- The main beam of a tiller's lifting arm. A drive shaft turns inside it.
- Datum: pivot axis, with S along the arm toward the tines.
- Pivots: a boss on each side at S 0, 38 mm across, with a 21.8 mm spigot. The frame's cheeks stand 69 mm apart.
- Far end: a flange whose back face is at S 222, with a round hub of 49.4 mm that reaches into the beam.
- Lift actuator: pushes up to 4.5 kN on lugs under the beam at S 164.
- Inside: a shaft joint 40 mm across at S 0. Its 32 mm hub points backward and stays level while the arm swings 15 degrees down.
- Worst load: a stone puts 1,650 N on a tine 305 mm off centre, which gives 500 N m of sideways bending or of twist.
- Mud and water. 300 a year.

A closed section suits a beam that must resist twist as well as bending and also shelter a shaft. I choose stock square tube in S355, 55 mm wide with 2.5 mm walls. Sawing and drilling finish it, but for the weld seam inside. This can stand about 1 mm high, and the flange hub has only 0.3 mm of room a side, so the seam is ground flush for 15 mm from each end.

Beside the boss holes the section modulus is about 5,700 mm³, so the sideways 500 N m gives 88 MPa. The same moment as twist gives 500,000 / (2 × 52.5² × 2.5) = 36 MPa. Both are low for S355. The inside width of 50 mm, which the joint and the flange hub need, settles the size.

The tube is 247 mm long. It runs 25 mm behind the pivot, so 6 mm of wall remain behind the bosses for their welds. With the arm 15 degrees down, the level hub still clears the tube's rear edge by 1.7 mm.

One 22 mm hole through both walls places the bosses in line.

Two 6 mm holes in the lower wall at S 214, 19 mm either side of the middle, drain the tube. Without them, water that enters the open rear end with the arm down would run to the flange and stand there. They open into the corners beside the round flange hub, where the water gathers. Their edges stay 5 mm short of the flange, to leave room for its weld, so with the arm 15 degrees down no more than 5 × tan 15° = 1.3 mm of water remains. Twist raises the stress at their edges to about 4 × 36 = 144 MPa, still low for S355.

The model, in build123d:

```python
"""Arm tube."""

from build123d import *

ARM_W, ARM_WALL, ARM_CORNER, ARM_TAIL = 55, 2.5, 4, 25
FLANGE_S = 230
FLANGE_T = 8
BOSS_SPIGOT = 22
DRAIN_D, DRAIN_X, DRAIN_S = 6, 19, 214  # in the corners beside the flange hub
UP = (Align.CENTER, Align.CENTER, Align.MIN)


def rod(diameter, start, end, mode=Mode.ADD):
    """A cylinder from one point to another, in the part being built."""
    way = Vector(end) - Vector(start)
    with Locations(Plane(origin=start, z_dir=way)):
        Cylinder(diameter / 2, way.length, align=UP, mode=mode)


with BuildPart() as tube:
    with BuildSketch(Plane.XY.offset(-ARM_TAIL)):
        RectangleRounded(ARM_W, ARM_W, ARM_CORNER)
        RectangleRounded(ARM_W - 2 * ARM_WALL, ARM_W - 2 * ARM_WALL, ARM_CORNER - ARM_WALL, mode=Mode.SUBTRACT)
    extrude(amount=ARM_TAIL + FLANGE_S - FLANGE_T)
    rod(BOSS_SPIGOT, (-ARM_W, 0, 0), (ARM_W, 0, 0), Mode.SUBTRACT)
    for x in (-DRAIN_X, DRAIN_X):
        rod(DRAIN_D, (x, 0, DRAIN_S), (x, -ARM_W, DRAIN_S), Mode.SUBTRACT)  # through the lower wall only

result = tube.part
```
